- Closes the bottom of an upright electronics box and fixes the box to a robot's base plate.
- Datum: the centre of the box, on the base plate's flat top face.
- Box: aluminium walls 110 (x) by 60 (y) outside, its lid 240 mm above the base plate, with M4 threads in the lower end at x = ±49, y = ±24. A flat rubber gasket lies between the walls and this part.
- Base plate: M5 threads, 13 deep, at x = ±35, y = 38 and at x = ±63, y = 0.
- The side toward negative y faces other drives; nothing may pass y = -35.
- The box is closed on the bench and then screwed down from above.
- Load: someone leaning on the top of the box with 100 N.
- IP54, packing hall. One per robot, 300 a year.

Leaning on the box gives 100 N x 0.24 m = 24 Nm at the foot. The worst direction is toward positive y, where the two side screws hold with about 260 N each. A 6 mm plate of 6061 bears that easily and stays flat under the gasket.

The outline is 140 x 75 mm. It reaches 15 mm past the box on both sides and on the positive y side, where the M5 screws go in from above beside the walls. On the side toward the drives it ends flush with the box.

The box is closed first, so its four M4 screws come from below. They are countersunk, because the foot lies flat on the base plate; the sinks are 2.3 mm deep and leave 3.7 mm under the heads.

At 300 a year I mill it from plate and anodise it.

The part in build123d (millimetres):

```python
"""Box foot."""

import math
from build123d import *

BOX = (110, 60, 230)
BOX_PLATE_T = 6
BOX_PORTS = [(x, y) for x in (-49, 49) for y in (-24, 24)]
BOX_FOOT_SCREWS = [(-35, 38), (35, 38), (-63, 0), (63, 0)]
CLEARANCE = {2.5: 2.9, 3: 3.4, 4: 4.5, 5: 5.5, 6: 6.6, 8: 9, 10: 11}
CUT = Mode.SUBTRACT


def outline(corners):
    """A face through (x, y) corners; a third number rounds the corner, or chamfers it if negative."""
    points, runs = [Vector(*c[:2]) for c in corners], []
    for i, corner in enumerate(corners):
        p, size = points[i], corner[2] if len(corner) > 2 else 0
        a, b = (points[i - 1] - p).normalized(), (points[(i + 1) % len(points)] - p).normalized()
        half = math.radians(a.get_angle(b)) / 2
        back = size / math.tan(half) if size > 0 else -size
        runs.append((p + a * back, p + (a + b).normalized() * (size / math.sin(half) - size) if size > 0 else None, p + b * back))
    edges = []
    for i, (start, middle, end) in enumerate(runs):
        if (end - start).length > 1e-6:
            edges.append(Edge.make_line(start, end) if middle is None else Edge.make_three_point_arc(start, middle, end))
        if (runs[(i + 1) % len(runs)][0] - end).length > 1e-6:
            edges.append(Edge.make_line(end, runs[(i + 1) % len(runs)][0]))
    face = Face(Wire(edges))
    return face if face.normal_at().Z > 0 else -face


def slab(face, start, end, mode=Mode.ADD, plane=Plane.XY):
    extrude(plane.offset(start) * face, amount=end - start, dir=plane.z_dir, mode=mode)


def sink(plane, spots, profile, under=False):
    """Cuts a hole of (radius, depth) steps at each spot of the plane, from above it or from under it."""
    way = 1 if under else -1
    tool = Solid.revolve(Plane.XZ * outline([(0, way * profile[0][1]), *((r, way * d, *corner) for r, d, *corner in profile), *([(0, way * profile[-1][1])] if profile[-1][0] else [])]), 360, Axis.Z)
    add([tool.moved(Location(plane) * Pos(*spot)) for spot in spots], mode=CUT)


def plain(d, depth):
    return [(d / 2, 0), (d / 2, depth)]


def countersunk(size, depth):
    mouth, hole = 1.12 * size + 0.05, CLEARANCE[size] / 2
    return [(mouth, 0), (hole, mouth - hole), (hole, depth)]


def box_outline(length, width, corner=0, x=0, y=0):
    return outline([(x + i * length / 2, y + j * width / 2, corner) for i, j in ((-1, -1), (1, -1), (1, 1), (-1, 1))])


with BuildPart() as foot:
    slab(box_outline(BOX[0] + 30, BOX[1] + 15, 6, y=7.5), 0, BOX_PLATE_T)
    sink(Plane.XY, BOX_PORTS, countersunk(4, BOX_PLATE_T), under=True)
    sink(Plane.XY, BOX_FOOT_SCREWS, plain(CLEARANCE[5], BOX_PLATE_T), under=True)

result = foot.part
```
